We need the lower half of the body skin for a six-arm farm drone, 1,000 a year. Radii are from the body's axis, heights from the ground, angles anticlockwise from the left-hand arm, seen from above.

- Below: a foam gasket, radii 147 to 170, seals on your underside at 360.
- Through you: six 8 mm sleeves at radius 157, midway between the arms, from 358.5 to the frame plate at 390. They carry the bolts' clamp.
- Above: the upper shell meets you at 417, at radius 196 between arms and 60 wide at each arm joint, radius 235.
- Under each arm, keep open for the hinge: from radius 214, -14 to 29.5 sideways (plus is anticlockwise), up to 400; from radius 228.5, 20 to 42 sideways, up to 414.
- Snap-in parts: a 16 mm stop button (radius 194, height 404, at 30 degrees), two 8 mm cable bushes (radius 176.5, height 366, at 38 and 202 degrees) and two 6.5 mm antennas (221.5 either side, 37.5 forward, height 406).

Rain gets in at the arms and must get out.

This is a large, curved, outdoor skin with little load, so I mould it in ASA, which stands sunlight. It opens upward like a dish, and the hinge openings have edges leaning 3.5 degrees so that cavity and core can shut against each other without slides.

The floor is 2 mm thick. Six bosses surround the sleeves and reach the frame plate at 390, with small pads below down to 358.5. The bores widen downward by their draft, from 8.1 mm at the plate to 8.7 at the pads, so the sleeves' upper ends locate the shell while the metal takes the clamp. Thin ribs run from each boss inward across the floor and outward to the wall, and the inner ones end in a broken ring near the middle. Its gaps let water through.

Six drain slots, about 9 mm wide, lie under the arms and reach radius 175, past the gasket's edge at 170. The holes for button, bushes and antennas face sideways or at a slant, so they are drilled after moulding.

The model, in CadQuery:

```python
"""Lower shell."""

from math import cos, degrees, radians, sin, tan
import cadquery as cq

ARM_ANGLES = range(0, 360, 60)
VALLEY_ANGLES = range(30, 360, 60)
FOLD_R, ARM_Z = 235, 417  # where an arm's axis crosses its folding joint
DIHEDRAL = 6
SHUT_OFF = 3.5  # lean of a window's edge, where cavity and core meet
RIB_ROOT_R = 0.5
CREASE_R = 2  # inside, where the wall meets the floor
SEAM_Z = 360
LOWER_ROWS = [(SEAM_Z, 170, 170, 30, 30), (366, 176, 178, 30, 32), (374, 182, 192, 27, 41), (382, 186, 212, 21, 55),
              (390, 190, 240, 17, 73), (399, 193, 266, 17, 86), (408, 195, 277, 18, 92), (ARM_Z, 196, 280, 19, 94)]
SHELL_WALL = 2
JOINT_GAP = 0.6
DRAIN_RS, DRAIN_W = (167, 174.5), 8  # under each arm, across the gasket's outer edge
STOP_BUTTON_R, STOP_BUTTON_Z, STOP_BUTTON_D, STOP_BUTTON_ANGLE = 194.2, 404, 16, 30  # reached from under the rotors
KNUCKLE_NOTCHES = [(214, -14, 29.5, 400), (228.5, 20, 42, 414)]  # from this radius out, between these sides, up to this height
WHIP_AT = (221.5, -37.5, 406)
WHIP_OUT = (0.55, -0.82, -0.16)
WHIP_D = 6.5
BUSH_R, BUSH_Z, BUSH_D, BUSH_ANGLES = 176.5, 366, 8, (202, 38)
LOWER_PLATE_Z = 390
HOPPER_BOLT_R = 157
HOPPER_TOP = 356
LIP_T = 1.5
SLEEVE_D = 8
LIP_TOP = HOPPER_TOP + LIP_T
COLLAR_TOP = LIP_TOP + 1


def polar(r, angle, z=0):
    return cq.Vector(r * cos(radians(angle)), r * sin(radians(angle)), z)


def slope(angle):
    return tan(radians(angle))


def around(angles, tool):
    """Copies of a tool, turned about the shell's axis."""
    return cq.Workplane().newObject([tool.val().moved(cq.Location((0, 0, 0), (0, 0, a))) for a in angles])


def post(d, z0, z1, x=0, draft=0):
    """A round post, d across at z0, that narrows toward z1 by its draft."""
    length = abs(z1 - z0)
    direction = cq.Vector(0, 0, 1 if z1 > z0 else -1)
    return cq.Workplane(obj=cq.Solid.makeCone(d / 2, d / 2 - length * slope(draft), length, cq.Vector(x, 0, z0), direction))


def bore(d, start, end, at, out):
    """A round tool along out, from start to end as measured from a point."""
    out = cq.Vector(*out).normalized()
    return cq.Workplane(cq.Plane(cq.Vector(*at) + out * start, normal=out)).circle(d / 2).extrude(end - start)


def block(x0, x1, y0, y1, z0, z1, r=0, draft=0):
    """A block of that plan at z0 that narrows toward z1 by its draft."""
    def ring(z, e):
        plan = cq.Sketch().rect(x1 - x0 - 2 * e, y1 - y0 - 2 * e)
        if r:
            plan = plan.vertices().fillet(r - e)
        return plan.moved(cq.Location(((x0 + x1) / 2, (y0 + y1) / 2, z)))
    return cq.Workplane().placeSketch(ring(z0, 0), ring(z1, abs(z1 - z0) * slope(draft))).loft(ruled=True)


def sector(r0, r1, arc, z0, z1, draft=0):
    """A piece of a ring, of that plan at z0, that narrows toward z1 by its draft."""
    def ring(z, e):
        ends = [[polar(r, s * (arc / 2 - degrees(e / r)), z) for s in (-1, 0, 1)] for r in (r0 + e, r1 - e)]
        return cq.Wire.assembleEdges([
            cq.Edge.makeThreePointArc(*ends[1]), cq.Edge.makeLine(ends[1][2], ends[0][2]),
            cq.Edge.makeThreePointArc(*ends[0][::-1]), cq.Edge.makeLine(ends[0][0], ends[1][0])])
    return cq.Workplane(obj=cq.Solid.makeLoft([ring(z0, 0), ring(z1, abs(z1 - z0) * slope(draft))], True))


def round_roots(whole, parts, r):
    """The whole, rounded along the edges where its parts meet."""
    old = cq.Compound.makeCompound([edge for part in parts for edge in part.edges().vals()])

    def is_root(edge):
        return cq.Vertex.makeVertex(*edge.positionAt(0.5).toTuple()).distance(old) > 0.01

    return whole.edges().filter(is_root).fillet(r)


def blend_on(body, features, r):
    """The body with these features on it, rounded at their roots."""
    return round_roots(body.union(features), [body, features], r)


def blend_in(room, features, r):
    """What these features leave of a room, rounded at their roots."""
    return round_roots(room.cut(features), [room, features], r)


ARM = cq.Location((FOLD_R, 0, ARM_Z), (0, -DIHEDRAL, 0))


def star(z, valley, tip, nose, sweep):
    """The body's outline at height z: six arm sockets that flow into the valleys between them."""
    edges = []
    for a in ARM_ANGLES:
        for s in (-1, 1):
            t, v = polar(tip, a, z), polar(valley, a + 30 * s, z)
            edges.append(cq.Edge.makeBezier([t, t + polar(nose, a + 90 * s), v + polar(sweep, a - 60 * s), v][::s]))
    return cq.Wire.assembleEdges(edges)


def past_joints(start):
    """What lies outboard of the six joints."""
    end = cq.Workplane(cq.Plane(ARM)).center(start, 0).box(70 - start, 110, 90, centered=(False, True, True))
    return around(ARM_ANGLES, end)


def shell_bodies():
    """The outside of the lower shell, and the room inside it."""
    rows, wall = LOWER_ROWS[::-1], SHELL_WALL
    k = 0.8 * wall
    sinks = [1, 0.6 * k, *[k] * (len(rows) - 3), wall]
    inner = [(z + s, v - e, t - e, n - 2 * e * (1 - v / t) ** 0.4, w * (1 - e / v))
             for (z, v, t, n, w), s, e in zip(rows, sinks, [wall, wall, *[k] * (len(rows) - 3), k / 2])]
    outer, room = (cq.Workplane(obj=cq.Solid.makeLoft([star(*row) for row in r])) for r in (rows, inner))
    room = room.faces("<Z").edges().fillet(CREASE_R)
    return outer.cut(past_joints(-JOINT_GAP)), room.cut(past_joints(3))


outer, room = shell_bodies()

# bosses and ribs inside
boss = (
    post(SLEEVE_D + 3.5, LOWER_PLATE_Z, SEAM_Z, HOPPER_BOLT_R, -0.6)
    .union(block(HOPPER_BOLT_R + 5, 195, -0.5, 0.5, 380, SEAM_Z, draft=-0.6))
    .union(block(40, HOPPER_BOLT_R - 5, -0.55, 0.55, SEAM_Z + 8, SEAM_Z, draft=-0.75))
    .union(sector(39.3, 40.7, 44, SEAM_Z, SEAM_Z + 8.5, 0.75))  # a ring with gaps for water
)
room = blend_in(room, around(VALLEY_ANGLES, boss), RIB_ROOT_R)

# pads under the floor
pads = around(VALLEY_ANGLES, post(SLEEVE_D + 4, COLLAR_TOP, SEAM_Z + 1, HOPPER_BOLT_R, -2))
pads = pads.add(post(7, COLLAR_TOP, SEAM_Z + 1, draft=-3))
shell = blend_on(outer, pads, RIB_ROOT_R).cut(room)

# bolt sleeves, drains and knuckle notches
shell = shell.cut(around(VALLEY_ANGLES, post(SLEEVE_D + 0.1, LOWER_PLATE_Z + 1, HOPPER_TOP, HOPPER_BOLT_R, -0.55)))
shell = shell.cut(around(ARM_ANGLES, block(*DRAIN_RS, -DRAIN_W / 2, DRAIN_W / 2, SEAM_Z + 9, SEAM_Z - 2, 2, -SHUT_OFF)))
for x, y0, y1, top in KNUCKLE_NOTCHES:
    shell = shell.cut(around(ARM_ANGLES, block(x, 246, y0, y1, top, 380, 3, -SHUT_OFF)))

# whips, bushes and stop button
for side in (1, -1):
    at, out = ((side * v[0], v[1], v[2]) for v in (WHIP_AT, WHIP_OUT))
    shell = shell.cut(bore(WHIP_D, -6, 4, at, out))
bush = bore(BUSH_D, -5, 3, (BUSH_R, 0, BUSH_Z), polar(1, 0).toTuple()[:1] + (0, -1))
shell = shell.cut(around(BUSH_ANGLES, bush))
stop_button = bore(STOP_BUTTON_D, -5, 3, (STOP_BUTTON_R, 0, STOP_BUTTON_Z), (sin(radians(103)), 0, cos(radians(103))))
shell = shell.cut(around([STOP_BUTTON_ANGLE], stop_button))

result = shell
```
